- Holds a small magnet under a servo's output gear, so that a chip below can read the gear's angle.
- Depths count down from the seat face in the steel gear.
- The gear offers a 3 mm hole, 3.5 mm deep, above that face.
- The magnet is 3 mm across and 2 thick, magnetised across its diameter. Its lower face must lie at 7.4, centred on the axis.
- From 0.4 down to 7.6 the carrier, its magnet end included, turns inside a fixed bore of 4.2 mm, without touching.
- The magnet's field must not be led away into the carrier.
- Turns 90 degrees each way; carries no load but the magnet's weight and shocks. Minus 20 to plus 60 °C round the servo, whose own heat adds about 47 K.
- One per servo: 3,000 a year.

Steel would short the magnet's field, so the carrier is brass. C360 turns cleanly, and every surface is round about one axis, so a lathe makes it all.

The body is 3.8 mm across, which leaves 0.2 mm all round in the fixed bore. It is 7.4 mm long, so the magnet's face comes out flush with its lower end. The pocket is 3.05 mm across and 2 mm deep, with a wall of 0.375 mm, and the magnet is bonded in. That puts the magnet's upper face 5.4 mm from the gear's seat, away from its steel.

At the top a 2.95 mm spigot, 2.5 mm long, enters the gear's hole. The 0.05 mm of play takes adhesive, and the hole is 1 mm deeper than the spigot, so the shoulder seats first and sets the height. A 0.2 mm chamfer leads the spigot in. Both bonds can reach 60 + 47 = 107 °C, so they take a retaining compound rated for 150 °C.

The part in build123d (millimetres):

```python
"""Magnet carrier. Heights count up from the servo's underside: the seat face is at 22.4, the magnet's lower face at 15."""

from math import cos, radians
from typing import NamedTuple
from build123d import *

LEAD_IN = 0.2


class Gear(NamedTuple):
    """Involute spur teeth; bottom and top are their heights in the servo; topping blunts the tips, in modules; backlash comes off each tooth."""

    module: float
    teeth: int
    shift: float
    bottom: float
    top: float
    topping: float = 0
    backlash: float = 0.01

    @property
    def tip_d(self):
        return self.module * (self.teeth + 2 + 2 * (self.shift - self.topping))

    @property
    def root_d(self):
        return self.module * (self.teeth - 2.5 + 2 * self.shift)

    @property
    def base_d(self):
        return self.module * self.teeth * cos(radians(PRESSURE_ANGLE))

    @property
    def face(self):
        return self.top - self.bottom


class Bearing(NamedTuple):
    """An open ball bearing; wall is that of each ring."""

    bore: float
    outside: float
    width: float
    wall: float
    ball_d: float
    balls: int

    @property
    def track_r(self):
        return (self.bore + self.outside) / 4


PRESSURE_ANGLE = 20
SHIFT = 0.4
OUTPUT_WHEEL = Gear(0.4, 42, -SHIFT, 18.6, 24.1)
LOWER, LOWER_Z = Bearing(6, 13, 3.5, 0.85, 2, 8), OUTPUT_WHEEL.bottom  # 618/6
RACE_RELIEF_H = 0.3
CARRIER_D, CARRIER_SPIGOT_D, CARRIER_SPIGOT_L, CARRIER_Z = 3.8, 3, 2.5, 15
CARRIER_SEAT_Z = LOWER_Z + LOWER.width + RACE_RELIEF_H
CARRIER_PLAY = 0.05
MAGNET_D, MAGNET_H, MAGNET_PLAY = 3, 2, 0.05
UP = (Align.CENTER, Align.CENTER, Align.MIN)
DOWN = (Align.CENTER, Align.CENTER, Align.MAX)

with BuildPart() as carrier:
    with Locations((0, 0, CARRIER_SEAT_Z)):
        Cylinder(CARRIER_D / 2, CARRIER_SEAT_Z - CARRIER_Z, align=DOWN)
        Cylinder((CARRIER_SPIGOT_D - CARRIER_PLAY) / 2, CARRIER_SPIGOT_L, align=UP)
    chamfer(carrier.edges().group_by(Axis.Z)[-1], LEAD_IN)
    with Locations((0, 0, CARRIER_Z)):
        Cylinder((MAGNET_D + MAGNET_PLAY) / 2, MAGNET_H, align=UP, mode=Mode.SUBTRACT)

result = carrier.part
```
